This screw is the axle of a pair of hair shears and holds the two blades together. Measure everything from the outer end face of the bearing's inner ring, positive into the shears.

The bearing has a 5 mm bore and is 3 mm long. Its inner ring is 6 mm across. Around it, flush at 0, lies a 10.2 mm flange that turns with the other blade and must not be touched. From 3.4 to 5.0 mm the screw passes the still blade through a hole 4.1 x 3.6 mm with 0.75 mm corners, and must not turn in it. A thin plate with a 4.1 mm hole, flattened to 3.6 mm, slides on the screw up to 5.7 mm and must not turn either. The nut's M3.5 x 0.35 thread runs from 6.1 to 8.3 mm.

Clamp load reaches 39 N and the side load from cutting 228 N. Fingers and wet hair pass the head. We need 5,000 a year.

Everything here is round except the key, so I turn the screw from 303 stainless bar, mill two flats and blacken it.

The head is a low dome, 9 mm across and 1 mm high. Both edges of its 0.6 mm rim are rounded to 0.2 mm: left sharp, with no radius at all, they would scratch fingers and snag hair. Under it a boss 5.8 mm across and 0.15 mm high bears on the inner ring alone and holds the head clear of the turning flange. The journal is 4.98 mm, so it slips into the bearing by hand.

From 2.7 to 5.7 mm the shank is 4 mm across with flats 3.5 mm apart, which leaves 0.1 mm of play in both keyed holes. The side load acts 2.7 mm from the middle of the still blade's hole: 228 x 2.7 / 5.9 is about 105 MPa, which 303 stands.

A relief 3 mm across and 0.9 mm long lets the thread finish cleanly. The thread runs to 8.1 mm and the end is domed, because it shows in the nut.

The part in FreeCAD (millimetres):

```python
"""Pivot screw."""

import math

import FreeCAD as App
import Part
from FreeCAD import Vector

BEARING_BORE = 5.0
JOURNAL = BEARING_BORE - 0.02
THREAD = 3.5
KEY_D = 4.0
KEY_FLATS = 3.5
HEAD_D, HEAD_RIM, HEAD_H = 9.0, 0.6, 1.0
RIM_R = 0.2  # on both edges of the rim, which fingers and hair pass
BOSS_D, BOSS_H = 5.8, 0.15  # under the head: it bears on the inner ring only
JOURNAL_END, KEY_END, THREAD_END, SCREW_LENGTH = 2.7, 5.7, 8.1, 8.7  # up from the boss
UNDERCUT_D, UNDERCUT_W = 3.0, 0.9  # the thread's relief


def dome_radius(diameter, height):
    """Radius of the sphere that domes a round end."""
    return ((diameter / 2) ** 2 + height**2) / (2 * height)


def dome_middle(diameter, height, apex):
    """Point halfway along a dome's profile; a negative height domes downwards."""
    radius = dome_radius(diameter, height)
    angle = math.asin(diameter / 2 / radius) / 2
    return Vector(radius * math.sin(angle), 0, apex - radius * (1 - math.cos(angle)))


rim, end = Vector(HEAD_D / 2, 0, -BOSS_H - HEAD_RIM), Vector(THREAD / 2, 0, THREAD_END)
bottom, top = Vector(0, 0, -BOSS_H - HEAD_H), Vector(0, 0, SCREW_LENGTH)
head_dome = Part.Arc(bottom, dome_middle(HEAD_D, HEAD_RIM - HEAD_H, bottom.z), rim)
side = Part.makePolygon([
    rim,
    Vector(HEAD_D / 2, 0, -BOSS_H),
    Vector(BOSS_D / 2, 0, -BOSS_H),
    Vector(BOSS_D / 2, 0, 0),
    Vector(JOURNAL / 2, 0, 0),
    Vector(JOURNAL / 2, 0, JOURNAL_END),
    Vector(KEY_D / 2, 0, JOURNAL_END),
    Vector(KEY_D / 2, 0, KEY_END),
    Vector(UNDERCUT_D / 2, 0, KEY_END),
    Vector(UNDERCUT_D / 2, 0, KEY_END + UNDERCUT_W),
    Vector(THREAD / 2, 0, KEY_END + UNDERCUT_W),
    end,
])
end_dome = Part.Arc(end, dome_middle(THREAD, SCREW_LENGTH - THREAD_END, top.z), top)
axis = Part.LineSegment(top, bottom)
profile = Part.Wire([head_dome.toShape(), *side.Edges, end_dome.toShape(), axis.toShape()])
screw = Part.Face(profile).revolve(Vector(0, 0, 0), Vector(0, 0, 1), 360)

rim_edges = [
    edge
    for edge in screw.Edges
    if not edge.Degenerated
    and isinstance(edge.Curve, Part.Circle)
    and abs(edge.Curve.Radius - HEAD_D / 2) < 1e-6
]
screw = screw.makeFillet(RIM_R, rim_edges)

flats = [
    Part.makeBox(KEY_D, KEY_D, KEY_END - JOURNAL_END, Vector(-KEY_D / 2, y, JOURNAL_END))
    for y in (-KEY_FLATS / 2 - KEY_D, KEY_FLATS / 2)
]

result = screw.cut(flats)
Part.show(result)
```
